A milling machine's belt motor stands inside the column. It hangs from this part, which slides on the column's back to tighten the belt. Positions in mm from the motor's axis, x left, y up.
- Motor: IEC 90L B14, 15 kg, 174 across, 283 long; spigot 95, four M8 threads, 16 deep, on a 115 circle.
- Column: a flat seat, x ±124, y -127 to 161, round a window x ±100, y -120 to 154. M10 bolts stand at x ±112, y -70 and 110.
- Travel: 30 down and 18 up from there.
- A jack screw moves it by a lug, 26 wide, fixed to its column side at (62, 206).
- The belt pulls up with about 1,000 N, 70 behind the seat: three times the 355 N it transmits.
- The motor needs cooling air through the window.
- 200 a year.

Everything here lies in one plane, so the part is a flat plate of S235, cut by laser with all its holes. No bend or machining is needed.

The motor's spigot sits in a 95.5 mm hole. Beside the air slot only 84 mm of width remain. In 7.94 mm plate even the whole moment, 70 N m from the belt and 20 from the motor's weight, gives 90,000 / (84 x 7.94² / 6) = 102 MPa there. M8 screws 20 mm long then reach 12 mm into the motor.

The four slots for the M10 bolts are 11 mm wide and 59 mm long: 48 mm of travel plus the bolt's clearance. They reach further up than down from the bolts, because the plate moves further down.

The plate would nearly close the window, so a slot of 150 x 40 mm lets air pass just above the motor's body. An ear 36 mm wide runs up to the jack's lug, which saves making the whole plate taller.

CAD program (build123d, mm):

```python
"""Motor plate."""

from functools import cache
from build123d import *

X, Y, Z = Vector(1, 0, 0), Vector(0, 1, 0), Vector(0, 0, 1)
ADD = Mode.ADD
CUT = Mode.SUBTRACT
CLEAR = {3: 3.4, 4: 4.5, 5: 5.5, 6: 6.6, 8: 9, 10: 11, 12: 13.5, 16: 17.5}
MOTORS = {63: (140, 115, 8, 95, 3, 11, 23, 122, 190, 104), 90: (140, 115, 8, 95, 3, 24, 50, 174, 283, 134), 100: (160, 130, 8, 110, 3.5, 28, 60, 196, 326, 159)}
MOTOR_Z = 414
PLATE_T = 7.94
MOTOR_TRAVEL = (-30, 18)
JACK_X = 62
JACK_Z = 620


def at(point=(0, 0, 0), way=Z, turn=0):
    """A place whose z points along way, turned about it."""
    way = Vector(way).normalized()
    side = Y if abs(way.X) > 0.99 else X
    return Plane(Vector(point), x_dir=side - way * side.dot(way), z_dir=way).location * Rot(0, 0, turn)


def ring(place, circle, count, start=0):
    """Places on a bolt circle."""
    return [place * Rot(0, 0, start + 360 * k / count) * Pos(circle / 2, 0, 0) for k in range(count)]


def grid(place, us, vs):
    return [place * Pos(u, v, 0) for v in vs for u in us]


def lifted(places, height):
    return [place * Pos(0, 0, height) for place in places]


def outline(points, r=0):
    with BuildSketch() as sketch:
        Polygon(*points, align=None)
        if r:
            fillet(sketch.vertices(), r)
    return sketch.sketch


def oblong(us, vs):
    return [(us[0], vs[0]), (us[1], vs[0]), (us[1], vs[1]), (us[0], vs[1])]


def prism(place, points, length, r=0, mode=ADD):
    """An outline, extruded along the place's z."""
    extrude(place * outline(points, r), length, dir=Plane(place).z_dir, mode=mode)


def block(xs, ys, zs, r=0, along="z", mode=ADD):
    """A block between limits (one number: that far each way); the edges along one axis are rounded."""
    xs, ys, zs = (sorted(s) if isinstance(s, tuple) else (-s, s) for s in (xs, ys, zs))
    place, us, vs, ws = {"x": (at(X * xs[0], X), ys, zs, xs), "y": (at(Y * ys[1], -Y), xs, zs, ys), "z": (at(Z * zs[0]), xs, ys, zs)}[along]
    prism(place, oblong(us, vs), ws[1] - ws[0], r, mode)


def holes(places, *steps, mode=CUT):
    """At each place, diameters to their depths along -z; a negative depth is a counterbore above it."""
    for d, depth in steps:
        with Locations(*lifted(places, -depth / 2)):
            Cylinder(d / 2, abs(depth), mode=mode)


def slot(place, length, width, depth):
    """A round-ended slot along the place's x, cut along its -z."""
    with BuildSketch() as sketch:
        SlotOverall(length, width)
    extrude(place * sketch.sketch, depth, dir=-Plane(place).z_dir, mode=CUT)


def tension_slots(xs, ys, travel):
    """They let a plate go this far down and up under its M10 bolts."""
    for place in grid(Pos(0, -sum(travel) / 2, PLATE_T), xs, ys):
        slot(place * Rot(0, 0, 90), travel[1] - travel[0] + CLEAR[10], CLEAR[10], PLATE_T)


@cache
def make_motor_plate():
    with BuildPart() as plate:  # slides to tension the lower belt
        block(128, (-104, 156), (0, PLATE_T), 12)
        block((JACK_X - 18, JACK_X + 18), (140, JACK_Z - MOTOR_Z + 18), (0, PLATE_T), 6)  # ear of the jack's lug
        fillet(plate.edges().filter_by(Axis.Z).sort_by_distance((JACK_X, 156, 0))[:2], 6)
        Hole(MOTORS[90][3] / 2 + 0.25)
        holes(ring(Pos(0, 0, PLATE_T), MOTORS[90][1], 4, 45), (CLEAR[8], PLATE_T))
        tension_slots((-112, 112), (-70, 110), MOTOR_TRAVEL)
        slot(Pos(0, 105, PLATE_T), 150, 40, PLATE_T)  # cooling air
    return plate.part


result = make_motor_plate()
```
